The craft is a 175 g quadcopter that lands on the outer corners of its guards. This foot covers the front left corner (left as seen from the front), cushions it and stands on the floor. The datum is the guard's corner, where its outer edges would meet, in the plate's middle plane.

- The guard is a stiff plate 2.5 mm thick, sloping 30 degrees down outward, its corner rounded to 3 mm. The datum is 16.5 mm above the floor.
- Two bars leave the corner. One runs aft, 13 degrees inboard, and is 3.9 mm wide; the other runs inboard, 28 degrees forward, and is 2.7 mm wide. Inside them the plate is open.
- A propeller sweeps a 51.2 mm circle about an upright axis 34.9 mm inboard and 17.5 mm aft, 16 to 22 mm above the floor.
- About 5 N in a hard landing; in a bad fall the whole craft lands on it.
- It goes on and off by hand and must neither swivel nor drop off.
- 400 a year.

A piece that stretches over a corner and also cushions it has to be rubbery and tough, which points to moulded TPU.

The foot is a boot. Its upper jaw is 1.5 mm thick and its lower one 2.2 mm, and each pinches the plate by 0.05 mm. The outer wall follows both bars, so the boot cannot swivel. Behind each bar, lips 0.7 mm high on both jaws drop into the open window and lock it. Only 1 mm is left between facing lips, so the boot must open by 1.5 mm to pass the plate; a stiff plastic would crack there. A notch for a fingernail helps it off.

The leg stands square to the guard and so leans inboard under the corner, but it stays 5 mm outside the propeller's circle. It tapers to a small toe, cut level with the floor, with a flute down its end face.

The part in CadQuery (millimetres):

```python
"""Front left foot. Its origin is the datum; x points inboard and y aft, both in the guard's sloping plane, and z points up, square to the guard."""

from math import cos, radians, sin
import cadquery as cq

DECK = 34.5
RIDGE, SLOPE, GUARD_T, GUARD_MID = DECK + 25, 30, 2.5, -0.5
CORNER_U, CORNER_V, CORNER_R, INNER_CORNER = 83.8, 47.5, 3, (-4.2, 0.8)
TOP_JAW, LOWER_JAW, FOOT_GRIP = 1.5, 2.2, 0.05  # the soft jaws pinch the guard by the grip on each face
LIP, LIP_PLAY, LIP_LAND, LIP_RAMP, LIP_FROM, LIP_TO = 0.7, 0.05, 0.6, 1.1, 1.2, 6  # along both bars, on both jaws
FOOT_HEAD = [(-0.6, 7.8, 1), (1.4, -0.2, 3), (0, -4.3, 2), (-8, -5.9, 1), (-10.9, -1.1, 0.6), (-5.9, 1.4, 0.5), (-6.7, 6.9, 0.6)]
FOOT_TOP, FOOT_UNDER = GUARD_T / 2 + TOP_JAW, GUARD_T / 2 + LOWER_JAW
LEG = [(FOOT_UNDER, [(-7, -2.3), (-0.8, -2.7), (-0.8, 4.4), (-4.2, 0.6)]), (10.5, [(-4, -1.4), (-0.1, -2.3), (0, 1.8), (-2.2, 0.8)]),
       (19.2, [(-0.9, -1.9), (1, -2.5), (0.9, -0.5), (-0.4, -0.8)])]  # depth, section
LEG_R, FLUTE = 0.6, [(4.5, (-3.6, -3.7), 1.8), (10.5, (-2.2, -2.8), 1.4), (16, (-0.9, -3), 0.8)]  # down the leg's end face: depth, centre, radius


def polar(radius, angle):
    return radius * cos(radians(angle)), radius * sin(radians(angle))


def rounded(corners):
    """A flat shape through corners (x, y, radius)."""
    outline = cq.Wire.makePolygon([cq.Vector(x, y, 0) for x, y, _ in corners], close=True)
    shape = cq.Sketch().face(outline)
    for x, y, radius in corners:
        shape = shape.vertices(cq.NearestToPointSelector((x, y, 0))).fillet(radius).reset()
    return shape


def guard_place(side):
    """The middle plane of a guard."""
    return cq.Location((0, 0, RIDGE), (0, 1, 0), side * SLOPE) * cq.Location((0, 0, -GUARD_T / 2))


def foot_place(side, end):
    return guard_place(side) * cq.Location((side * CORNER_U, GUARD_MID + end * CORNER_V, 0))


def make_front_right_foot():
    """A soft boot, stretched over the guard's corner: its wall lies along both bars, and lips on both jaws drop behind them. The leg stands square to the guard."""
    jaw = GUARD_T / 2 - FOOT_GRIP
    outer_edges, inner_edges = (103.3, 208.1), (101.4, 206.7)  # directions of the side bar and the end bar
    corner = cq.Vector(*INNER_CORNER)

    foot = (
        cq.Workplane("XY", origin=(0, 0, -FOOT_UNDER))
        .placeSketch(rounded(FOOT_HEAD))
        .extrude(FOOT_UNDER + FOOT_TOP)
        .faces(">Z")
        .edges()
        .fillet(0.45)
    )

    sections = [
        rounded([(x, y, LEG_R) for x, y in section]).moved(cq.Location((0, 0, -depth)))
        for depth, section in LEG
    ]
    foot = foot.union(cq.Workplane("XY").placeSketch(*sections).loft(ruled=True))

    circles = [
        cq.Sketch().circle(radius).moved(cq.Location((x, y, -depth)))
        for depth, (x, y), radius in FLUTE
    ]
    foot = foot.cut(cq.Workplane("XY").placeSketch(*circles).loft(ruled=True))

    # the toe stands flat on the floor
    floor = cq.Workplane(cq.Plane(foot_place(1, -1).inverse)).rect(300, 300).extrude(-20)
    foot = foot.cut(floor)

    guard = rounded([(0, 0, CORNER_R), (*polar(16, outer_edges[0]), 1), (-16, 8, 1), (*polar(16, outer_edges[1]), 1)])
    foot = foot.cut(cq.Workplane("XY").placeSketch(guard).extrude(jaw, both=True))

    lip = [(LIP_PLAY, jaw), (LIP_PLAY, jaw - LIP), (LIP_LAND, jaw - LIP), (LIP_RAMP, jaw)]
    for along, turn in zip(inner_edges, (90, -90)):
        middle = corner + cq.Vector(*polar((LIP_FROM + LIP_TO) / 2, along))
        across = cq.Vector(*polar(1, along + turn))
        lips = (
            cq.Workplane(cq.Plane(middle, across, across.cross(cq.Vector(0, 0, 1))))
            .polyline(lip)
            .close()
            .polyline([(x, -y) for x, y in lip])
            .close()
            .extrude((LIP_TO - LIP_FROM) / 2, both=True)
        )
        foot = foot.union(lips)

    # notch for a fingernail
    return foot.cut(cq.Workplane("XY", origin=(-7.1, 2.9, 0)).circle(1.8).extrude(FOOT_TOP))


result = make_front_right_foot().mirror("YZ")
```
